A welded steel fan in a dust collector needs a hub to fix it on the motor shaft.

Datum: the shaft's shoulder, 25 mm across. Distances run toward the shaft's end.

- Shaft: 19 mm, 40 mm long, end tapped M8. Parallel key 6 x 6 mm, from 4 to 36 mm.
- Fan disc: 2 mm thick, bore 34 mm, front face at 20 mm.
- Six radial blades, 2 mm thick, stand on the disc. Their inner edges lie 20 mm from the axis and are 22 mm high.
- The hub passes a 42 mm hole in a fixed plate between 3.5 and 6.5 mm.
- A bolt in the shaft's end presses on the hub through a spacer, 32 mm across, with a pilot of 18.8 x 1 mm. It must clamp the hub against the shoulder.
- 2.1 N m at 3,450 rpm. The fan must run true.
- 4,000 a year.

Disc and blades are welded to this piece, so it is turned from S235, which welds well.

The rear part is 33.6 mm across and 20 mm long. It passes the fixed plate with 4.2 mm of air, and the disc slides on it up to a 40 mm nose. That leaves a 3.2 mm step which sets the disc square. The nose is 24 mm long, so the blades' 22 mm inner edges lie wholly against it.

Total length is 44 mm, 4 mm more than the shaft. The spacer's 1 mm pilot therefore never touches the shaft's end, and the bolt always clamps the hub on the shoulder.

The key sees 2.1 N m / 9.5 mm, about 220 N, which is light. The keyway is 6 mm wide and reaches 12.3 mm from the axis.

Welding can close the bore, so it is first bored under size. It is reamed to 19 H7 and the keyway broached once the fan is welded.

CAD program (CadQuery, mm):

```python
"""Fan hub. z = 0 is the step that meets the disc's front face, 20 mm from the shaft's shoulder; +z runs toward the shaft's end."""

import cadquery as cq

CHAMFER = 0.5
PLAY = 0.4  # across each fit of cut, drawn or welded pieces
SHAFT_D = 19
KEY_W = 6
KEYWAY_TO = 12.3
HUB_D, HUB_L, HUB_SEAT_D, HUB_SEAT_L = 40, 44, 34 - PLAY, 20
HUB_NOSE = HUB_L - HUB_SEAT_L

result = (
    cq.Workplane("XY")
    .circle(HUB_D / 2)
    .extrude(HUB_NOSE)
    .faces("<Z")
    .workplane()
    .circle(HUB_SEAT_D / 2)
    .extrude(HUB_SEAT_L)
    .faces(">Z")
    .workplane()
    .hole(SHAFT_D)  # H7, reamed once the fan is welded
    .faces("<Z or >Z")
    .edges()
    .chamfer(CHAMFER)
    .cut(
        cq.Workplane("XY").box(KEYWAY_TO, KEY_W, 2 * HUB_L, centered=(False, True, True))
    )  # DIN 6885 keyway
)
```
